A servo lies in the underside of a survey drone's right wing, behind an opening from x = 561 to 607 and y = −88 to −54 (x from the aircraft's centre plane, y forward from the leading edge), turned 3.4° with the aileron's hinge line, and needs a removable cover that keeps dirt out and the airflow smooth at 17 m/s, where suction pulls with about 2 N. The wing is NACA 4412 with a chord of 164 mm at x = 548 and 152 mm at x = 705, and offers posts for 2.2 mm tapping screws at x = 553 and 700, y = −30 and −85. The servo's 2 mm thick arm hangs out at x = 602.5, y = −62, swings 20° fore and aft and drives a rod that runs rearward outside the wing; the cover must come off with the rod in place, and 50 a year are needed.

Under the cover the wing's skin is flat to within 0.1 mm, so a flat sheet would lie on it as well. I still sinter it in PA12, which gives it thicker screw seats in one piece, as a 1.2 mm skin that lies on the outside of the wing, 72 × 65 mm with 5 mm corners, just enough to reach round the four posts.

Held only at the posts that the wing offers, 147 mm apart, a 0.8 mm skin is too limp: 2 N of suction bows it out by more than 1 mm, and the rod's ball link passes only 1 mm below it. I therefore ask the wing panel's designer to move the two posts at x = 700 to x = 615, where they stand about 5 mm clear of the servo's opening. The cover is drawn for these posts, fits no panel without them, and ends at x = 620. The same suction pulls the shorter cover with 2 × 72 / 157 = 0.9 N, and its 1.2 mm skin bows by about 0.5 mm at most. The thicker skin leaves only 0.6 mm to the ball link, but so near the moved posts it bows by about 0.3 mm, and the link stays clear.

Suction puts only 0.2 N on each screw, which so thin a skin would hold, but an overtightened head could crush it. At each hole the cover thickens to 1.8 mm over a 5.5 mm disc, with a flat face for the head.

The arm passes a slot 4 mm wide, 1 mm clear on each side. It runs on through the rear edge, so after four screws the cover slides forward off the arm and the rod stays connected. That leaves a gap behind the arm, 4 mm wide and about 20 mm long over the servo's opening, and on an aircraft that works outdoors it lets in dust and spray. Once the cover is on, a strip of weatherproof tape 12 mm wide is slid in between rod and cover and pressed down with a flat stick. It closes the slot from y = −71, just clear of the arm's swing, to the rear edge, and runs on 10 mm onto the wing, as the slot is open at that edge too. It is peeled off before the cover is removed. The gap that the arm needs to swing stays open, which I accept.

The part in CadQuery (millimetres):

```python
"""Aileron servo cover right, as it lies in the wing: x from the aircraft's centre plane, y forward from the leading edge, z up from the main spar's axis."""

import math
import cadquery as cq

SKIN = 1.2  # stiff enough to stay off the rod's ball link
EDGE = 1.0
TAP_CLEAR = 2.4
TAP_POST = 5.5
ROOT_CHORD = 208
TIP_CHORD = 134
TAPER_END = 930
WING_THICK, WING_CAMBER, CAMBER_AT, INCIDENCE = 0.12, 0.04, 0.4, 2  # shares of the chord; incidence in degrees
SPAR_Y = -45
AILERON_X = (500, 790)
AILERON_HINGE = 0.75
AILERON_HORN_X = 606
LINK = 58
ARM_T = 2
WING_COVER, WING_COVER_SCREWS = (548, 620, -90, -25), [(x, y) for x in (553, 615) for y in (-30, -85)]


def chord(x):
    return ROOT_CHORD + (TIP_CHORD - ROOT_CHORD) * x / TAPER_END


def mean_z(x, y):
    def rise(y):
        s = -y / chord(x)
        arch = 1 - ((s - CAMBER_AT) / (CAMBER_AT if s < CAMBER_AT else 1 - CAMBER_AT)) ** 2
        return chord(x) * (WING_CAMBER * arch - math.tan(math.radians(INCIDENCE)) * s)
    return rise(y) - rise(SPAR_Y)


def half_depth(x, y):
    s = max(-y / chord(x), 0)
    return 5 * WING_THICK * chord(x) * (0.2969 * s**0.5 - 0.126 * s - 0.3516 * s**2 + 0.2843 * s**3 - 0.1036 * s**4) + EDGE * s / 2


def foil_point(x, t, inset=0):
    """t runs from -1 at the lower trailing edge through the nose to 1 at the upper one."""
    def on_skin(u):
        y = -chord(x) * u * u
        return y, mean_z(x, y) + math.copysign(half_depth(x, y), u)
    (y0, z0), (y1, z1) = on_skin(t - 1e-4), on_skin(t + 1e-4)
    length = math.hypot(y1 - y0, z1 - z0)
    y, z = on_skin(t)
    return y - (z1 - z0) / length * inset, z + (y1 - y0) / length * inset


def foil_points(x, inset, count=32):
    return [foil_point(x, -1 + 2 * k / count, inset) for k in range(count + 1)]


def panel(x0, x1, inset=0):
    a, b = foil_points(x0, inset), foil_points(x1, inset)
    return (
        cq.Workplane("YZ", origin=(x0, 0, 0))
        .spline(a, parameters=[float(k) for k in range(len(a))]).close()
        .workplane(offset=x1 - x0)
        .spline(b, parameters=[float(k) for k in range(len(b))]).close()
        .loft(ruled=True)
    )


def hinge_end(x):
    y = -AILERON_HINGE * chord(x)
    return cq.Vector(x, y, mean_z(x, y))


def linkage():
    """The horn's place: x along the hinge, y toward the servo's shaft, the horn and the arm toward -z."""
    a, b = map(hinge_end, AILERON_X)
    at = a + (b - a) * ((AILERON_HORN_X - a.x) / (b.x - a.x))
    way = (b - a).normalized()
    reach = cq.Vector(0, LINK, mean_z(AILERON_HORN_X, at.y + LINK - 8) - at.z)
    return cq.Plane(at, way, way.cross(reach))


def cover_seat(x, y):
    """The height of the flat under a cover screw's head."""
    return mean_z(x, y) - half_depth(x, y) - SKIN - 0.6


x0, x1, y0, y1 = WING_COVER

patch = (
    cq.Workplane("XY", origin=((x0 + x1) / 2, (y0 + y1) / 2, -30))
    .rect(x1 - x0, y1 - y0)
    .extrude(27)
    .edges("|Z")
    .fillet(5)
)
cover = panel(x0 - 5, x1 + 5, -SKIN - 0.03).intersect(patch)

for x, y in WING_COVER_SCREWS:
    cover = cover.union(cq.Workplane("XY", origin=(x, y, cover_seat(x, y))).circle(TAP_POST / 2).extrude(3))

cover = cover.cut(panel(x0 - 8, x1 + 8, -0.03))

screw_holes = cq.Workplane("XY", origin=(0, 0, -30)).pushPoints(WING_COVER_SCREWS).circle(TAP_CLEAR / 2).extrude(30)
cover = cover.cut(screw_holes)

# open to the rear, so the cover slides off the arm; tape closes it behind the arm's swing
arm_slot = (
    cq.Workplane(linkage())
    .workplane(offset=-20)
    .center(0, LINK / 2)
    .slot2D(LINK + 19, ARM_T + 2, 90)
    .extrude(20)
)
result = cover.cut(arm_slot)
```
